- A push key on a shaker's front panel, pressed with a gloved finger through a sealed film.
- Datum: the panel's outer face, z = 0, on the key's axis.
- The panel is 1.2 mm thick, with an 18 mm hole.
- A clear polyester film of 0.125 mm closes the hole on the outside. It is stuck down round the hole and gives most in the middle.
- Behind it is a switch with a head 3.8 mm square, its top at z = -2.7. The square is free for 3 mm of its height. It switches at 2.6 N and travels 0.3 mm.
- The key must not fall out or come through the hole if the film is damaged.
- Room behind the panel: 25 mm diameter, because of a nearby post.
- 2,000 needed each year.

The film decides the shape. A flat-topped key would have to stretch it near the edge of the hole, where it is held. This key is crowned by 0.6 mm: its middle lies 0.05 mm under the film and its rounded edge 0.6 mm or more. A stroke of 0.3 mm therefore pushes only where the film gives.

It is injection moulded in ABS as a shallow cap with walls of about 1.2 mm. At 17 mm diameter it has 0.5 mm of play all round in the hole. A brim of 20 mm lies behind the panel with a gap of 0.3 mm, so the key cannot come out forwards.

A square stem fits over the switch. Its socket is 3.9 mm for a 3.8 mm head, over 1.75 mm of length. Above that it narrows to 3.2 mm. The step rests on the head and carries the finger's force: 2.6 N on 4.2 mm² is 0.6 MPa. The narrower hole also keeps the stem from becoming a thick lump that would sink the face.

A socket of 3.7 mm would grip the head, but too tightly: 0.1 mm on 3.7 mm is 2.7%, and ABS yields at 2 to 3%, so the stem might split. At 3.9 mm the key slips onto the head, and the brim and the film keep it there. Without the film it can rise by 0.3 mm, until the brim meets the panel, and 1.45 mm of the socket is still on the head. Until the switch is fixed behind the panel, only its weight holds the key, so the two are brought up from below with the key upwards.

CAD program (CadQuery, mm):

```python
"""Key. A cap on the switch's 3.8 mm square head; its brim lies behind the panel, and its crown meets the film only in the middle, where this gives.

z = 0 is the underside of the brim, 2.7 mm behind the panel's outer face; z points out of the panel."""

import math

import cadquery as cq

STANDOFF_L = 10
KEY_D = 17
KEY_H = 2.65
KEY_Z = -2.7
KEY_WALL = 1.2
KEY_CROWN = 0.6


def dome(inset):
    """Crowned disc, inset from the key's outer faces."""
    r, top = KEY_D / 2 - inset, KEY_H - inset
    drop = KEY_CROWN * (2 * r / KEY_D) ** 2
    edge = (r - 0.1, top - drop)
    crown_r = (edge[0] ** 2 + drop**2) / (2 * drop)
    a = math.asin(edge[0] / crown_r) / 2
    middle = (crown_r * math.sin(a), top - crown_r * (1 - math.cos(a)))
    return (
        cq.Workplane("XZ")
        .moveTo(0, 0)
        .lineTo(r, 0)
        .lineTo(*edge)
        .threePointArc(middle, (0, top))
        .close()
        .revolve(360, (0, 0, 0), (0, 1, 0))
        .edges(cq.selectors.NearestToPointSelector((0, 0, edge[1])))
        .fillet(0.6)
    )


roof, stem = KEY_H - KEY_WALL, 3.2

key = (
    cq.Workplane("XY")
    .circle(KEY_D / 2 + 1.5)
    .extrude(KEY_WALL)
    .union(dome(0))
    .cut(dome(KEY_WALL))
)

# stem, narrowing downwards from the roof
post = (
    cq.Workplane("XY")
    .sketch()
    .rect(5.8, 5.8)
    .vertices()
    .fillet(1)
    .finalize()
    .extrude(stem, taper=1)
    .rotate((0, 0, 0), (1, 0, 0), 180)
    .translate((0, 0, roof))
)
key = (
    key.union(post)
    .edges(cq.selectors.BoxSelector((-3.5, -3.5, 1), (3.5, 3.5, 2), boundingbox=True))
    .fillet(0.5)
)

# socket for the switch's head, a slip fit
key = key.cut(
    cq.Workplane("XY", origin=(0, 0, roof)).rect(3.2, 3.2).extrude(-stem)
).cut(
    cq.Workplane("XY", origin=(0, 0, 7.3 - STANDOFF_L - KEY_Z))
    .rect(3.9, 3.9)
    .extrude(-3)
)

result = key
```
